Main longitudinal member on the left of a welded engraving machine bed. It carries one rail of the moving gantry. Positions: y from the machine's front, z from the floor.

- Top at z = 510, under a 40 mm wide rail pad; ends at y = 60 and 1,630, under cross tubes.
- Legs, 100 mm square, stand under it at y = 130 and 1,580 and are cut to suit its depth.
- Cross members, 100 mm square, are welded to its inner face at y = 390, 1,020 and 1,483, z = 394 to 494. Inner and outer faces are 100 mm apart.
- Also welded to it: outside, the pad of the console's arm, y = 150 to 345, z = 385 to 507; inside, a 50 mm square bearer for the electrical cabinet, y = 1,580 to 1,630, z = 450 to 500.
- Load: 1.3 kN from the gantry, anywhere between the legs; sag below 0.1 mm.
- A bundle of cables and tubes, 52 x 22 mm, crosses it at y = 880, z = 462.5. Three cables of 11, 7 and 5 mm cross at y = 180, z = 479.
- Side covers take M5 screws at z = 480, y = 105, 380, 660, 940, 1,220 and 1,500.
- 120 a year, indoors, in coolant mist.

Sag decides the section. Over 1,450 mm between leg centres, a 150 x 100 x 5 box sags 1,305 x 1,450³ / (48 x 205,000 x 7.2 million) = 0.06 mm. A 100 x 100 x 5 box would sag about 0.15 mm and miss the limit.

It is S235 box section, sawn to 1,570 mm, drilled in a jig and milled from both sides for the large cable slot, then welded into the bed and painted. The 150 mm depth also gives the cross members a flat face over their whole height.

The large cable slot is 76 x 40 mm with 12 mm corners, which leaves room for an edge grommet round the bundle. It goes through both side walls and stays 27 mm below the top, so the top and bottom walls, which carry the bending, remain whole. The console's cables get a 32 mm hole. Six M5 threads are tapped straight into the 5 mm outer wall. The two 9 mm holes through both walls aren't needed as vents for welding, since the tube's ends are open; they can be left out.

CAD program (build123d, mm):

```python
"""Left side beam. y is the distance from the machine's front; z = 0 is the beam's middle, 435 over the floor; -x is outward."""

from build123d import *

UP = (0, 0, 1)
LEFT = (-1, 0, 0)
RIGHT = (1, 0, 0)
BACK = (0, 1, 0)
PLATE = 3
X_RANGE = (-290, 310)
HEAD_X = -sum(X_RANGE) / 2
GUIDE_25 = dict(rail_w=23, rail_h=22, sunk=9, screw=6, w=48, h=40, gap=5.5, steel=58, cap=13, holes=(35, 35), thread=8)
BED_FRONT, BED_REAR = 60, 1630  # depth
TUBE, WALL, VENT_HOLE = 100, 5, 9
SIDE_H = 150
SIDE_TOP = 510
LEG_YS = (130, BED_REAR - TUBE / 2)
SIDE_VENTS = [(TUBE / 2, y, -45) for y in (520, 1080)]
PANEL_SCREW_YS, PANEL_SCREW_Z = [380 + 280 * k for k in range(5)], 480
LEG_SCREW_SPAN = 50
FRONT_SCREW_Y = LEG_YS[0] - LEG_SCREW_SPAN / 2
DRAIN_HOLE = 32
GANTRY_Y = 810
Y_PAD_T = 21
Y_SEAT = SIDE_TOP + Y_PAD_T
TIE_Z = Y_SEAT + GUIDE_25["h"]
TIE_T = 24
TIE_TOP = TIE_Z + TIE_T
COLUMN_H = 382
BEAM_H = 300
BEAM_FOOT_T = 20
BEAM_Z = TIE_TOP + COLUMN_H + BEAM_FOOT_T + BEAM_H / 2
CHAIN_H = 35
CHAIN_R = 75
Y_CHAIN = Plane((-640, GANTRY_Y + 80, TIE_TOP), BACK, UP)
X_CHAIN = Plane((HEAD_X + 118, 950, BEAM_Z + BEAM_H / 2 + 2 * PLATE), RIGHT, UP)
SLOT_L = 76
SLOT_W = 40
SLOT_R = 12
BED_SLOT_Y = 880
Y_LOW, X_LOW = [chain.origin.Z + CHAIN_H / 2 - 2 * CHAIN_R for chain in (Y_CHAIN, X_CHAIN)]  # the middle of each lower run
ARM_WAY = (180, 479)
ARM_WAY_D = DRAIN_HOLE


def span(size, middle=0):
    return middle - size / 2, middle + size / 2


def spots(points, out):
    """A place at each point, with z along out."""
    return [Plane(p, z_dir=out).location for p in points]


def block(xs, ys, zs, r=0, plane=Plane.XY, mode=Mode.ADD, taper=0):
    """A rectangle with corners r, extruded from zs[0] to zs[1]."""
    with BuildSketch(plane.offset(zs[0])) as sketch:
        with Locations((sum(xs) / 2, sum(ys) / 2)):
            Rectangle(abs(xs[1] - xs[0]), abs(ys[1] - ys[0]))
        if r:
            fillet(sketch.vertices(), r)
    extrude(sketch.sketch, zs[1] - zs[0], mode=mode, taper=taper)


def hollow_section(plane, w, h, wall, ends, r=None):
    """EN 10219 box section along the plane's normal."""
    r = r or 2 * wall
    block(span(w), span(h), ends, r, plane)
    block(span(w - 2 * wall), span(h - 2 * wall), ends, r - wall, plane, Mode.SUBTRACT)


def hole(points, out, d, depth):
    """Holes into a face that looks along out."""
    with Locations(*spots(points, out)):
        Cylinder(d / 2, depth, align=(Align.CENTER, Align.CENTER, Align.MAX), mode=Mode.SUBTRACT)


def cable_slot(plane, at, zs):
    block(span(SLOT_L, at[0]), span(SLOT_W, at[1]), zs, SLOT_R, plane, Mode.SUBTRACT)


FACING_BACK = Plane((0, 0, 0), LEFT, BACK)
side = -1

middle = SIDE_TOP - SIDE_H / 2
with BuildPart() as p:
    hollow_section(FACING_BACK, TUBE, SIDE_H, WALL, (BED_FRONT, BED_REAR))
    hole([(side * TUBE / 2, y, PANEL_SCREW_Z - middle) for y in (FRONT_SCREW_Y, *PANEL_SCREW_YS)], (side, 0, 0), 5, WALL)
    if side < 0:  # ways for the cables of the console and the Y chain
        hole([(-TUBE / 2, ARM_WAY[0], ARM_WAY[1] - middle)], LEFT, ARM_WAY_D, TUBE)
        cable_slot(Plane.YZ, (BED_SLOT_Y, Y_LOW - middle), span(TUBE))
    hole(SIDE_VENTS, RIGHT, VENT_HOLE, TUBE)

result = p.part
```
